Supply hoses sway beside a robot's welding gun and would chafe on a flexible copper conductor. A fixed guard must hold them off.

Datum: x outward from the inner face of the bracket that carries the guard, y backward from its screw line.

- Seat: a flat, level shoulder, x 0 to 25.4, y −10 to 12. Two M5 tapped holes at x 6.2 and 19.2, y 0, entered from above.
- Conductor: rises through x 28 to 61, y −80 to −40, and moves a little. Keep 15 mm away from it.
- Hoses come from behind and from the right, up to 17 mm thick. They must meet no sharp corner in plan, and need a point to be tied to.
- Hose drag: 50 N in any direction at the far end.
- Reach: no more than x 175.
- Spatter and heat; 300 a year.

The guard has to pass behind the conductor and then turn forward outside it. A straight arm 86 mm long does the first, and an arc of 60 mm mean radius through 104° does the second. The hoses slide along its curve. The arm passes 30 mm behind the conductor, and the arc reaches x 156.

I mill it from 19 mm aluminium plate as a single outline, which needs no bending tool. The arm is 20 mm wide, which fits the shoulder. At the bracket's edge, 50 N at the far end has a lever of up to 141 mm and causes 7 N m, or about 6 MPa in this section.

The end is rounded to the full width and has a 6 mm hole for a tie. Both M5 heads sit in counterbores 5.5 mm deep, so no hose catches on them.

The part in build123d (millimetres):

```python
"""Hose hook. Keeps the robot's hoses off the flexible copper conductor."""

from math import cos, radians, sin, tan
from typing import NamedTuple
from build123d import *

T3_4 = 19.05
T1 = 25.4
BUSH_WALL = 2
PLATE_X = 52
CHEEK_X = PLATE_X + T1 + BUSH_WALL + 0.2
DOWEL_SLOT = 1
HOOK_BEND_X = 166
HOOK_R = 60
HOOK_W = 20
HOOK_SWEEP = 104
DOWN = (0, 0, -1)
M5 = (5, 0.8)
CLEARANCE = {4: (4.5, 8), 5: (5.5, 10), 6: (6.6, 11), 8: (9, 14), 10: (11, 17.5), 12: (13.5, 20)}  # hole, counterbore
POINT, LEAD_IN = tan(radians(31)), 0.5


class Holes(NamedTuple):
    """Like holes, each entered at its spot along way. core is the drill that goes first, and core_depth how far; along is the way that a slot runs."""
    kind: str
    spots: list
    way: tuple
    d: float
    depth: float
    through: bool = False
    pitch: float = 0
    core: float = 0
    core_depth: float = 0
    sink: tuple = (0, 0)
    lead: float = LEAD_IN
    along: tuple = ()


def drilled(spots, way, d, depth, through=False):
    return Holes("drill", spots, way, d, depth, through)


def cleared(spots, way, thread, depth, sink=0, through=True):
    hole, counterbore = CLEARANCE[thread[0]]
    return Holes("drill", spots, way, hole, depth, through, sink=(counterbore, sink))


def cut_slots(h):
    """Short slots with a lead-in."""
    with BuildPart(mode=Mode.PRIVATE) as tool:
        for width, depth, taper in ((h.d, h.depth, 0), (h.d + 2 * h.lead, h.lead, 45)):
            with BuildSketch():
                SlotCenterToCenter(DOWEL_SLOT, width)
            extrude(amount=depth, taper=taper)
    with Locations(*[Plane(spot, x_dir=h.along, z_dir=h.way) for spot in h.spots]):
        add(tool.part, mode=Mode.SUBTRACT)


def cut(holes):
    """Takes the holes out of the part that is being built."""
    for h in holes:
        if h.kind == "slot":
            cut_slots(h)
            continue
        r, end = h.d / 2, h.depth + (0.5 if h.through else 0)
        wall = [(r, 0)]
        if h.sink[1]:
            wall = [(h.sink[0] / 2, 0), (h.sink[0] / 2, h.sink[1]), (r, h.sink[1])]
        elif h.kind in ("ream", "bore") and h.lead:
            wall = [(r + h.lead, 0), (r, h.lead)]
        wall.append((r, end))
        if h.through or h.kind in ("bore", "recess") and not h.core:
            wall.append((0, end))
        elif h.core:
            wall += [(h.core / 2, end), (h.core / 2, h.core_depth), (0, h.core_depth + POINT * h.core / 2)]
        else:
            wall.append((0, end + POINT * r))
        with BuildPart(mode=Mode.PRIVATE) as tool:
            turn((0, 0), *wall)
        with Locations(*[Plane(spot, z_dir=h.way) for spot in h.spots]):
            add(tool.part, mode=Mode.SUBTRACT)


def outline(*corners, mode=Mode.ADD):
    """Adds a polygon to the open sketch; a third number rounds that corner."""
    with BuildSketch(mode=Mode.PRIVATE) as shape:
        Polygon(*[c[:2] for c in corners], align=None)
        for x, y, *radius in corners:
            if radius:
                fillet(shape.vertices().sort_by_distance((x, y, 0))[0], radius[0])
    add(shape.sketch, mode=mode)


def turn(*corners, mode=Mode.ADD):
    """Revolves a half section of (radius, z) corners about Z."""
    with BuildSketch(Plane.XZ, mode=Mode.PRIVATE) as section:
        outline(*corners)
    revolve(section.sketch, Axis.Z, mode=mode)


def polar(r, angle, centre=(0, 0)):
    return centre[0] + r * cos(radians(angle)), centre[1] + r * sin(radians(angle))


HOOK_SCREW_X = (6.2, 19.2)
HOOK_CENTRE = (HOOK_BEND_X - CHEEK_X, -HOOK_R)
HOSE_HOOK = dict(screws=cleared([(x, 0, T3_4) for x in HOOK_SCREW_X], DOWN, M5, T3_4, sink=5.5), eye=drilled([(*polar(HOOK_R, 90 - HOOK_SWEEP, HOOK_CENTRE), T3_4)], DOWN, 6, T3_4, True))
holes = HOSE_HOOK

with BuildPart() as p:
    with BuildSketch():
        with Locations(HOOK_CENTRE):
            Circle(HOOK_R + HOOK_W / 2)
            Circle(HOOK_R - HOOK_W / 2, mode=Mode.SUBTRACT)
        outline(HOOK_CENTRE, polar(3 * HOOK_R, 90, HOOK_CENTRE), polar(3 * HOOK_R, 90 - HOOK_SWEEP, HOOK_CENTRE), mode=Mode.INTERSECT)
        outline((0, -HOOK_W / 2), (HOOK_CENTRE[0], -HOOK_W / 2), (HOOK_CENTRE[0], HOOK_W / 2), (0, HOOK_W / 2))
        with Locations(polar(HOOK_R, 90 - HOOK_SWEEP, HOOK_CENTRE)):
            Circle(HOOK_W / 2)
    extrude(amount=T3_4)
    cut(holes.values())

result = p.part
```
